This housing closes the left end of a hand-worked 690 V, 250 A switch. It carries the shaft, locates the first pole's three 3 mm copper terminals, and insulates them (8 kV impulse) from an earthed end plate and two M5 tie rods. Measure from the shaft axis and the terminals' mid-plane, outward to the left: the shaft has a 38 mm rotor out to 12 mm, a 35 mm journal beyond it, and a 38 mm collar from 34 to 37.6 mm; the 2 mm plate, 86 mm high, lies from 38 to 40 mm and runs from 44.5 mm in front of the axis out past the rear face, and the next housing meets the terminals' inner faces. The rods run 31.5 mm above and 38.5 mm below the axis; the top terminal has an 11.3 mm hole round the upper rod, and the lower ones have 6.2 mm holes 16.5 mm to each side and 36.5 mm down. Knives sweep a 51 mm radius through openings 60 mm high, front and rear, and the terminals bend 50 mm from the axis. An arc chute 27 mm wide, centred on the terminals' mid-plane, stands in each opening, with ears 72 mm high behind the wall. We need 20,000 a year.

Live copper, earthed steel and arc heat meet here, so I choose BMC, compression moulded along the shaft with 0.75° draft on the deep walls. The body is 94 mm square with walls of about 4 mm round the contacts and 5.5 mm round the outer room, and ends short of the terminals' bends.

A 4 mm web carries a 35.2 mm bore. Bosses on both sides lengthen it to 21.4 mm, so that the shaft does not tilt. Blocks above and below the shaft, partly cored out, hold the terminals in pockets 2.8 mm deep. The 3 mm bars therefore stand 0.2 mm proud, and the tie rods clamp copper rather than housing.

Each rod runs in a moulded sleeve, 11 mm across, that reaches 12 mm past the bars into the next housing. With its 2.1 mm wall at the tip this makes a surface path of about 14 mm from copper to rod. Two 6 mm pegs locate the lower terminals. The outer face has a 2 mm recess for the plate, open to the rear.

The model, in build123d:

```python
"""Left housing. The origin is on the shaft axis in the middle of the web. Z points inward, to the terminals' mid-plane at z = 22; Y is up, X to the rear."""

from functools import cache
from math import radians, tan
from build123d import *

PITCH = 44
AXIS = 88  # shaft to the ends of the terminals
DRAFT = 0.75
PLAY = 0.15
BAR_W = 25
BAR_T = 3
ROW = 30  # lower rows, before and behind the shaft
LOWER = [Pos(y, 0) * Rot(0, 0, 180) for y in (-ROW, ROW)]
PAD = [(BAR_W / 2, 43, 0.5), (BAR_W / 2, AXIS, 0.5)]
TOP_TERMINAL = [(12, 20, 3), (16, 24, 3), (29, 24, 5), (41, 26, 5), (41, 43, 4), *PAD]  # two-lobed common contact
LOWER_EAR = [(14, 24, 1.5), (14, 30, 1), (21, 30, 1), (21, 43, 1), *PAD]
LOWER_NOTCH = [(-4, 24, 1.5), (6, 28.5, 3), (BAR_W / 2, 35, 1.5), (BAR_W / 2, 38, 0.5), (8.5, 38, 0.8), (8.5, 43, 0.8), *PAD]
EAR_PEG_AT, EAR_PEG_D, EAR_PEG_L, POCKET_PLAY = (13.5, 36.5), 6, 4, 0.1
NIP = 0.2  # the bars stand proud of their pockets, so that the tie rods clamp the three of each seam
WIDTH, BODY, CORNER, WALL, WEB = 168, 94, 6, 4, 4
FACE, INSIDE = BODY / 2, BODY / 2 - WALL
END_WEB = 1.5 * PITCH
END_DEPTH = WIDTH / 2 - END_WEB
WINDOW_H, WINDOW_R = 60, 2
CHAMBER = [(9, -23, 3), (29, -INSIDE, 2), (31.5, -INSIDE, 2), (37.5, -37, 2), (INSIDE, -37, 0.6),
           (INSIDE, INSIDE, 2), (29, INSIDE, 2), (9, 23, 3)]
CORE_OUTS = [[(7.5, 26.5, 2), (24, INSIDE, 2)], [(11.5, -INSIDE, 1), (11.5, -34, 1)]]
RODS = [(0, 31.5), (0, -38.5)]
ROD_HOLE = 5.5
ROD_BOSS = 16
SLEEVE_D, SLEEVE_L = 11, 12  # locates the next housing and insulates the rod across the seam
EAR_PEGS = [(side * (ROW - EAR_PEG_AT[0]), -EAR_PEG_AT[1]) for side in (-1, 1)]
BORE = 35.2
BEARING_D = 41.5
END_FLOAT = 0.25
END_COLLAR_AT = END_WEB + 12  # the shaft end's collar lies behind the left plate
ROTOR_W = 24
END_GAP = 0.4
CHUTE_W = 27
PLATE_T = 2
PLATE_H = 86
PLATE_FRONT = -44.5
PLATE_CORNER = 2
FLIP = Rot(0, 180, 0)
UP = (Align.CENTER, Align.CENTER, Align.MIN)


def whole(half, left=None):
    return [*half, *[(-x, y, r) for x, y, r in reversed(left or half) if x]]


def outline(half, left=None):
    """The face of a half outline and its mirror image, or that of another half."""
    corners = whole(half, left)
    with BuildSketch() as face:
        with BuildLine():
            Polyline([(x, y) for x, y, _ in corners], close=True)
        make_face()
        for x, y, r in corners:
            if r:
                fillet(face.vertices().sort_by_distance((x, y, 0))[0], r)
    return face.sketch


def slope(depth, angle=DRAFT):
    return depth * tan(radians(angle))


def drafted(sketch, start, end):
    """A prism from z = start to z = end, which narrows toward its end."""
    prisms = [Solid.extrude_taper(face, (0, 0, abs(end - start)), DRAFT) for face in sketch.faces()]
    return [Pos(0, 0, start) * (prism if end > start else prism.mirror(Plane.XY)) for prism in prisms]


def pin(d, start, end, mode=Mode.ADD):
    """A round boss or cored hole from z = start to z = end, where it has narrowed to d."""
    length = abs(end - start)
    with Locations(Pos(0, 0, start) * (Rot() if end > start else FLIP)):
        Cone(d / 2 + slope(length), d / 2, length, align=UP, mode=mode)


@cache
def pole_side(depth):
    """Half a pole's chamber, from the middle of a web to the seam."""
    floor = WEB / 2
    with BuildSketch() as body:
        RectangleRounded(BODY, BODY, CORNER)
    with BuildSketch() as ledges:
        with GridLocations(2 * INSIDE - 5, WINDOW_H + 6, 2, 2):
            RectangleRounded(8, 4, 1)
    with BuildPart() as side:
        add(drafted(body.sketch, 0, depth))
        for room in (CHAMBER, *CORE_OUTS):
            add(drafted(outline(room), depth, floor), mode=Mode.SUBTRACT)
        with BuildSketch(Plane.YZ.offset(-FACE), Plane.YZ.offset(FACE)) as window:
            with Locations((0, floor)):
                Trapezoid(WINDOW_H + 2 * slope(depth), depth, 90 + DRAFT, align=(Align.CENTER, Align.MIN))
            fillet(window.vertices().group_by(Axis.Y)[0], WINDOW_R)
        extrude(amount=2 * WALL, both=True, mode=Mode.SUBTRACT)
        add(drafted(ledges.sketch, floor, (PITCH - CHUTE_W) / 2 - 2 * PLAY))  # centre the chutes
        pin(BEARING_D, floor, (PITCH - ROTOR_W) / 2 - END_FLOAT)
        pin(BORE, (PITCH - ROTOR_W) / 2, 0, Mode.SUBTRACT)
        with Locations(RODS):
            pin(ROD_BOSS, floor, depth)
    return side.part


@cache
def pocket_side():
    """The half chamber that holds the three terminals."""
    seam = (PITCH + BAR_T) / 2
    bars = [outline(TOP_TERMINAL), LOWER[0] * outline(LOWER_NOTCH, LOWER_EAR), LOWER[1] * outline(LOWER_EAR, LOWER_NOTCH)]
    with BuildPart() as side:
        add(pole_side(seam - NIP))
        with BuildSketch(Plane.XY.offset(seam)):
            add(bars)
            offset(amount=POCKET_PLAY)
        extrude(amount=-BAR_T, mode=Mode.SUBTRACT)
        with Locations(EAR_PEGS):
            pin(EAR_PEG_D - 2 * slope(EAR_PEG_L + BAR_T), seam - BAR_T, seam + EAR_PEG_L)
        with Locations(RODS):
            pin(SLEEVE_D - 2 * slope(SLEEVE_L + BAR_T), seam - BAR_T, seam + SLEEVE_L)
            pin(ROD_HOLE, seam + SLEEVE_L, 0, Mode.SUBTRACT)
    return side.part


@cache
def end_side():
    """The outer room of an end housing, with the recess for the plate."""
    seat = END_DEPTH - PLATE_T
    with BuildSketch() as body:
        RectangleRounded(BODY, BODY, CORNER)
    with BuildSketch() as room:
        RectangleRounded(PLATE_H - 3, PLATE_H - 3, 3)
    with BuildPart() as side:
        add(drafted(body.sketch, 0, END_DEPTH))
        add(drafted(room.sketch, END_DEPTH, WEB / 2), mode=Mode.SUBTRACT)
        with BuildSketch(Plane.XY.offset(seat)):
            with Locations((PLATE_FRONT - 2 * PLAY, 0)):
                RectangleRounded(2 * BODY, PLATE_H + 4 * PLAY, PLATE_CORNER, align=(Align.MIN, Align.CENTER))
        extrude(amount=PLATE_T, mode=Mode.SUBTRACT)
        with Locations(RODS):
            pin(ROD_BOSS - 2, WEB / 2, seat)
    return side.part


boss = END_COLLAR_AT - END_GAP - END_WEB
with BuildPart() as housing:
    add([pocket_side(), end_side().mirror(Plane.XY)])
    pin(BEARING_D, -WEB / 2, -boss)
    pin(BORE, -boss, 0, Mode.SUBTRACT)
    with Locations(RODS):
        pin(ROD_HOLE, -END_DEPTH, 0, Mode.SUBTRACT)

result = housing.part
```
